Four a year: the outer shell of an underwater lamp that shines far-red light through its front at 2,000 m, 20 MPa. After assembly the shell is filled to the brim with clear epoxy, so no air is left.

Datum: the middle of the front face, with z to the rear.
- The LED board is 100 × 66 × 1.6 mm with 4 mm corners. It faces forward and needs support at its two short ends, with its front at z = 14 mm.
- Two M5 bolt heads, 3.5 mm high, stand on the board's front at x = 38 mm, 12.7 mm either side of the middle. Their shanks go out to the rear and hold the lamp.
- A cable fitting, 9 mm across, is set in the epoxy at x = −44 mm, from z = 20 mm to the open back.
- A bracket lies across the back at z = 34 mm.

The lamp swings close to the frame, so stay within 124 × 90 × 36 mm.

With epoxy throughout, the pressure acts equally on all sides and the shell needs no strength against depth. It has to be clear, hold the board and contain the pour. I mill it from cast acrylic and polish it; four a year would never repay a mould.

The outside is 120 × 86 × 34 mm, with 12 mm corners and a 5 mm radius round the front edge. The walls are 8 mm and the front is 6 mm.

The upper pocket, 104 × 70 mm, leaves 2 mm round the board for the resin to pass. At z = 14 mm it narrows to 94 mm and so leaves a 5 mm ledge at each short end. The board rests on these by 3 mm. The well in front is 8 mm deep, which clears the 3.5 mm bolt heads and lets resin cover the LEDs.

Pocket corners have a 5.5 mm radius for a stout cutter. The back is fully open for the pour, the bolts and the cable fitting.

The model, in FreeCAD:

```python
"""Lamp case. The clear shell, face down; the board lies on the two ledges."""

import FreeCAD as App
import Part
from FreeCAD import Vector

LAMP_W, LAMP_H, LAMP_T, LAMP_CORNER, LAMP_ROUND = 120, 86, 34, 12, 5
LAMP_POCKET, LAMP_POCKET_R, LAMP_LEDGE, LAMP_WELL_W, LAMP_FACE = (104, 70), 5.5, 14, 94, 6


def rounded_block(width, height, radius, floor):
    """A block from floor up to LAMP_T, centred on Z, with rounded upright edges."""
    block = Part.makeBox(width, height, LAMP_T - floor, Vector(-width / 2, -height / 2, floor))
    middle = (floor + LAMP_T) / 2
    upright = [e for e in block.Edges if abs(e.CenterOfMass.z - middle) < 1e-4]
    return block.makeFillet(radius, upright)


def lamp_room():
    pocket = rounded_block(LAMP_POCKET[0], LAMP_POCKET[1], LAMP_POCKET_R, LAMP_LEDGE)
    well = rounded_block(LAMP_WELL_W, LAMP_POCKET[1], LAMP_POCKET_R, LAMP_FACE)
    return pocket.fuse(well).removeSplitter()


case = rounded_block(LAMP_W, LAMP_H, LAMP_CORNER, 0)
case = case.makeFillet(LAMP_ROUND, [e for e in case.Edges if abs(e.CenterOfMass.z) < 1e-4])
case = case.cut(lamp_room())

result = case
Part.show(result)
```
